This upright stands in the pod of a small FPV aircraft, with a camera gimbal bolted to its front and a battery behind it. Measured from the pod's axis, it sits in a foam seat of 58 mm radius; the battery tray's underside is 36 mm below and an equipment shelf's underside 11 mm above, each 3 mm thick and slotted in the middle for a tab, 30.2 mm wide in the tray and 16.2 mm in the shelf; two upright 3 mm rails run fore and aft, centred 19.5 mm to each side, from 40 to 56 mm up, slotted from below to 47 mm; the gimbal's two M3 screws are 9 mm to each side and 43 mm up, and its leads pass back 30 mm up. At 4 g it must hold 0.28 kg of gimbal and payload 55 mm ahead, and stop the 0.52 kg pack, 50 mm wide and 35 mm high, with 20 N; it shows through a clear dome, and 3,000 are needed a year.

The gimbal's overhang makes 0.28 × 39 × 0.055 = 0.6 N m, so the former needs a solid head where the screws go, not just a ring. I laser-cut it from 3 mm plywood, which suits a flat piece with slots and windows.

Its 57.9 mm radius leaves 0.1 mm for glue in the seat. Above 38 mm the disc is solid and takes both 3.4 mm screw holes. Slots from the top halve it into the rails. Below, an 8 mm rim and two 14 mm bars carry shelf and tray, and the gap between shelf and head passes the leads.

A 16 mm tab locates the shelf. The tray's tab is 30 mm wide and runs on 15 mm above the tray as the battery's stop. Even with all 20 N at its top edge, the lip sees 20 × 15 / 45 = 7 MPa. Charcoal paint covers the wood behind the dome.

CAD program (CadQuery, mm):

```python
"""Front former, drawn lying flat about the pod's axis: y is up and z forward.

Heights named _Z count from the aircraft's underside.
"""

import cadquery as cq

GLUE = 0.1  # room for glue round a bonded piece
PLY = 3
POD_Z = 92
SEAT_R = 58  # radius of the foam seat
FRAME_X = 18
TAB = 16
HALVING_Z = 139
TRAY_Z = 56
SHELF_Z = 103
LIP_W, LIP_H = 30, 15  # the front former's lip stops a pack of any height
BASE_SCREW = (9, 43)

tray, shelf, rails = TRAY_Z - POD_Z, SHELF_Z - POD_Z, HALVING_Z - POD_Z
web, bar = 8, 14


def strip(width, low, high):
    """A ply-thick block across the former, from one height to another."""
    return (
        cq.Workplane("XY")
        .box(width, high - low, PLY, centered=(True, False, True))
        .translate((0, low, 0))
    )


# the openings between the ring's crossbars
openings = (
    cq.Workplane("XY")
    .circle(SEAT_R - web)
    .extrude(PLY, both=True)
    .intersect(
        strip(2 * SEAT_R, tray, shelf - bar)
        .union(strip(2 * SEAT_R, shelf, rails - 2 - bar / 2))
    )
)

slots = (
    cq.Workplane("XY")
    .pushPoints([(way * (FRAME_X + PLY / 2), rails + 10) for way in (-1, 1)])
    .rect(PLY + 2 * GLUE, 20)
    .extrude(PLY, both=True)
)

screws = (
    cq.Workplane("XY")
    .pushPoints([(way * BASE_SCREW[0], BASE_SCREW[1]) for way in (-1, 1)])
    .circle(1.7)
    .extrude(PLY, both=True)
)

ring = (
    cq.Workplane("XY")
    .circle(SEAT_R - GLUE)
    .extrude(PLY / 2, both=True)
    .cut(openings)
    .union(strip(TAB, shelf - PLY, shelf + PLY))
    .union(strip(LIP_W, tray, tray + PLY + LIP_H))
    .cut(slots)
    .cut(screws)
)

result = ring
```
